A lid for the top of a child's prosthetic forearm. It hides a socket screw and gives a technician a view of the drive, yet a toddler must not get it off.

- Datum: x from the wrist along the forearm's axis, y across, z up.
- The forearm is a cone, 18 mm in radius at x = 0 and 27 mm at x = 56. The lid lies flush in it.
- Opening, seen from the side: 0.15 mm outside a line through (4.8, 19), (10.8, 4.3), (35.5, 4.3) and (50.5, 17.3) in x and z, rounded there by 12, 4, 4 and 4 mm, and everything above.
- It rests on ledges and a 24 mm wide middle spine, 1.15 mm under the surface. Beside the spine are open windows, from x = 10.5 to 47.5 with 4 mm corners, and 2 mm inside that line. A soft bellows, 35.2 mm across, moves on the axis below.
- Under each side window a block ends at z = -2, with its inner face at y = ±19.45, from x = 26.5. A 1.5 mm hole in the +y side at x = 31.5, z = -3.25 admits a pin.
- If it does come off, it may not fit a 31.7 mm cylinder.
- Wet use. 40 a year.

PA12, sintered, suits a lid that needs springy catches and a curved skin at 40 a year.

The panel is 1 mm thick where it lies on ledge and spine, and the full 2 mm over the windows, which stiffens it. The seam is 0.3 mm all round. At about 45 mm long and 46 mm wide, it cannot enter the small-parts cylinder.

Two catches hang at x = 31.5, each 8 mm wide and 1.1 mm thick, with about 11 mm free to bend. At rest they clear the bellows by 0.6 mm. They spring in 0.7 mm to pass the blocks. That strains the nylon by 1.5 x 1.1 x 0.7 / 11², or about 1%, so they last through repeated service. But as they pass, their tips swing in about 0.9 mm and rub the bellows' folds by 0.3 mm. Square tips could cut the thin folds, so the tips' inner edges are rounded by 0.5 mm and slide over them.

The hooks are sloped below and flat on top. They snap in by hand but do not cam out when someone pulls. A pin through the hole pushes the +y catch free, and a 5 mm notch in the edge on that side then takes a blade.

The model, in build123d:

```python
"""Forearm panel."""

from build123d import *

WALL = 2
LAP_SKIN = 1.0  # the outer leaf of a half lap
LEDGE = 2
GLUE = 0.15
SEAM = 0.3
WRIST_R, FOREARM_R, FOREARM_L = 18, 27, 56
PANEL_Z, PANEL_CORNER_R = 4.3, 4
PANEL_OUTLINE = [(4.8, 35), (4.8, 19), (10.8, PANEL_Z), (35.5, PANEL_Z), (50.5, 17.3), (50.5, 35)]
SPINE_W = 24  # the ledge runs on under the panel's crown
WINDOW_X, WINDOW_R = (10.5, 47.5), 4
CATCH_X, CATCH_W, CATCH_T, CATCH_Y = 31.5, 8, 1.1, 19.3
CATCH_Z, CATCH_ROOT_Z, BARB_OUT, BARB_H = -2, 15, 0.85, 2.5
CATCH_TIP_R = 0.5  # the tips rub the bellows' folds as they snap in, and must not cut them
PRY_X, PRY_W, PRY_H = 22, 5, 1  # with the +y catch freed, a blade lifts the panel here


def forearm_r(x):
    return WRIST_R + (FOREARM_R - WRIST_R) * x / FOREARM_L


LAP_OUT, LAP_IN = LAP_SKIN, LAP_SKIN + GLUE
RIB_ROOT = LAP_IN + 0.3  # how far under the outside a rib or catch begins


def turned(points, plane=Plane.XY):
    """The outline (x, r), revolved about the plane's x axis."""
    with BuildPart() as body:
        with BuildSketch(plane):
            Polygon(*points, align=None)
        revolve(axis=Axis(plane.origin, plane.x_dir))
    return body.part


def block(x, y, z):
    with BuildPart() as body:
        with Locations((sum(x) / 2, sum(y) / 2, sum(z) / 2)):
            Box(x[1] - x[0], y[1] - y[0], z[1] - z[0])
    return body.part


def side_cut(outline, radii, grow=0):
    """A side outline with its inner corners rounded, grown and run right across the arm."""
    with BuildPart() as body:
        with BuildSketch(Plane.XZ) as sketch:
            Polygon(*outline, align=None)
            for corner, radius in zip(outline[1:], radii):
                fillet(sketch.vertices().sort_by_distance(corner)[0], radius)
            if grow:
                offset(amount=grow, kind=Kind.INTERSECTION)
        extrude(amount=50, both=True)
    return body.part


def cone(inset, x0=-1, x1=FOREARM_L + 1):
    return turned([(x0, 0), (x0, forearm_r(x0) - inset), (x1, forearm_r(x1) - inset), (x1, 0)])


def panel_cut(grow):
    return side_cut(PANEL_OUTLINE, [3 * PANEL_CORNER_R, PANEL_CORNER_R, PANEL_CORNER_R, PANEL_CORNER_R], grow)


def panel_windows(grow=0):
    """The openings under the panel, one on each side of the spine."""
    front, back = WINDOW_X
    with BuildPart() as windows:
        with BuildSketch():
            with Locations(*[((front + back) / 2, way * (SPINE_W + FOREARM_R) / 2) for way in (-1, 1)]):
                RectangleRounded(back - front + 2 * grow, FOREARM_R + 2 * grow, WINDOW_R + grow)
        extrude(amount=FOREARM_R)
        add(panel_cut(grow - LEDGE), mode=Mode.INTERSECT)
    return windows.part


with BuildPart() as rebate:
    add(cone(LAP_OUT))
    add(panel_windows(-SEAM), mode=Mode.SUBTRACT)
with BuildPart() as catches:
    hook, foot = CATCH_Z - GLUE / 2, CATCH_Z - BARB_H
    with BuildSketch(Plane.YZ.offset(CATCH_X)) as section:
        Polygon((CATCH_Y - CATCH_T, foot), (CATCH_Y - 0.2, foot), (CATCH_Y + BARB_OUT, hook - 0.4), (CATCH_Y + BARB_OUT, hook), (CATCH_Y, hook), (CATCH_Y, CATCH_ROOT_Z), (CATCH_Y - CATCH_T, CATCH_ROOT_Z), align=None)
        fillet(section.vertices().sort_by_distance((CATCH_Y - CATCH_T, foot))[0], CATCH_TIP_R)
    extrude(amount=CATCH_W / 2, both=True)
    add(cone(RIB_ROOT), mode=Mode.INTERSECT)
    mirror(about=Plane.XZ)
with BuildPart() as panel:
    add(cone(0))
    add(cone(WALL, -2, FOREARM_L + 2), mode=Mode.SUBTRACT)
    add(panel_cut(-SEAM / 2), mode=Mode.INTERSECT)
    add(rebate.part, mode=Mode.SUBTRACT)
    add(block((PRY_X - PRY_W / 2, PRY_X + PRY_W / 2), (0, 30), (0, PANEL_Z + PRY_H)), mode=Mode.SUBTRACT)
    add(catches.part)

result = panel.part
```
